The crank shaft of a hand winch links a brake outside the frame to a pinion inside it. Take x from the frame's mid-width, toward the crank.

- Runs in two bushes of 15.875 mm bore, whose outer faces are at x ±49.8.
- Pinion: held by a 3/16 in cross pin at x 24.
- Brake bolt: bored 15.875 mm, x 50.2 to 103.9, with a 3/16 in cross pin at x 54.4. It stops the shaft one way; the far bush must stop it the other way, with 0.4 mm float at each.
- Drive nut: its 15.875 mm bush starts at x 124.6 and ends at x 150, which limits the shaft.
- A 6.35 mm pin crosses the nut at x 114.5, its axis 9.1 mm from the shaft's. It must be free to move 4.5 mm inward, and be stopped after 1.06 mm outward.
- Loads: 55 Nm between the cross pins; 39 Nm of bending at x 24, from teeth and hand; 480 N at x 131 from the hand.
- 3,000 a year.

One plain diameter lets every neighbour slide on from an end. The shaft is C45 bar, turned and ground to 15.815 mm for 0.06 mm running play. It runs from x −55 to 137, so 12 mm of it supports the nut's bush.

The weakest section is the pinion pin's hole. There 55 Nm gives 95 MPa of shear, and 39 Nm of bending gives 205 MPa the worst way round. Together that is about 260 MPa, within C45's yield of about 340 MPa.

A circlip groove, 14.9 mm in diameter and 1 mm wide, holds the shaft at the far bush.

The nut's pin lies in a groove 11.2 mm in diameter and 11.5 mm wide. Its length gives the 4.5 mm inward, and its outer side stops the pin after 1.06 mm. The groove is outside the stretch that carries 55 Nm, but the hand load bends it: 480 N × 24 mm gives 83 MPa.

The part in build123d (millimetres):

```python
"""Input shaft, along z toward the crank. Its far end, at x -55, is z = 0."""

from math import sqrt
from build123d import *

EDGE = 0.4
RUN, END_PLAY = 0.06, 0.3  # running play; gap between the nut's pin and the floor of its groove
WALL = 5
SPACER_L, GUARD_T = 82.2, 1
INNER_X = (SPACER_L + GUARD_T) / 2
OUTER_X = INNER_X + WALL
PINION_X = 18.5
PINION_HUB_L = 11
BORE, BUSH_D = 5 / 8 * IN, 7 / 8 * IN
BUSH_FLANGE_T = IN / 8
SHAFT_D, SHAFT_X, SHAFT_L, PIN_D = BORE - RUN, -55, 192, 3 / 16 * IN
SHAFT_FLOAT = 0.4  # each way, between the circlip and the brake bolt
SHOULDER_X = OUTER_X + BUSH_FLANGE_T + SHAFT_FLOAT
SHAFT_GROOVE, SHAFT_RING_T = 14.9, 0.9  # 5/8 in external ring
DISC_T = 2
LONG_PIN_AT = 4.2
WEAR = 2 * DISC_T + 0.5  # the nut clamps the brake's two friction discs; as they wear, it is free to close past their whole thickness
ACME_PITCH = IN / 6
ACME_STARTS = 2
ACME_LEAD = ACME_STARTS * ACME_PITCH
RELEASE = 45
STOP_X = 114.5
STOP_D = IN / 4
STOP_GROOVE = 11.2
STOP_OFF = STOP_GROOVE / 2 + END_PLAY + STOP_D / 2
STOP_TOUCH = sqrt((STOP_D / 2) ** 2 - (STOP_OFF - SHAFT_D / 2) ** 2)  # along the shaft, from the pin's axis to where the groove's edge meets it
STOP_GROOVE_X, STOP_GROOVE_W = STOP_X - STOP_TOUCH - WEAR, WEAR + 2 * STOP_TOUCH + ACME_LEAD * RELEASE / 360
UP = (Align.CENTER, Align.CENTER, Align.MIN)


def sleeve(outside, bore, length, edge=0):
    with BuildPart() as tube:
        Cylinder(outside / 2, length, align=UP)
        if edge:
            chamfer(tube.edges().filter_by(GeomType.CIRCLE), edge)
        Hole(bore / 2)
    return tube.part


SHAFT_PINS = (PINION_X + PINION_HUB_L / 2 - SHAFT_X, SHOULDER_X + LONG_PIN_AT - SHAFT_X)
SHAFT_GROOVES = ((SHAFT_GROOVE, -SHOULDER_X - SHAFT_RING_T - 0.1 - SHAFT_X, SHAFT_RING_T + 0.1), (STOP_GROOVE, STOP_GROOVE_X - SHAFT_X, STOP_GROOVE_W))

with BuildPart() as shaft:
    Cylinder(SHAFT_D / 2, SHAFT_L, align=UP)
    chamfer(shaft.edges().filter_by(GeomType.CIRCLE), 2 * EDGE)
    for diameter, z, width in SHAFT_GROOVES:
        with Locations((0, 0, z)):
            add(sleeve(BUSH_D, diameter, width), mode=Mode.SUBTRACT)
    with Locations([Pos(0, 0, z) * Rot(90, 0, 0) for z in SHAFT_PINS]):
        Hole(PIN_D / 2)

result = shaft.part
```
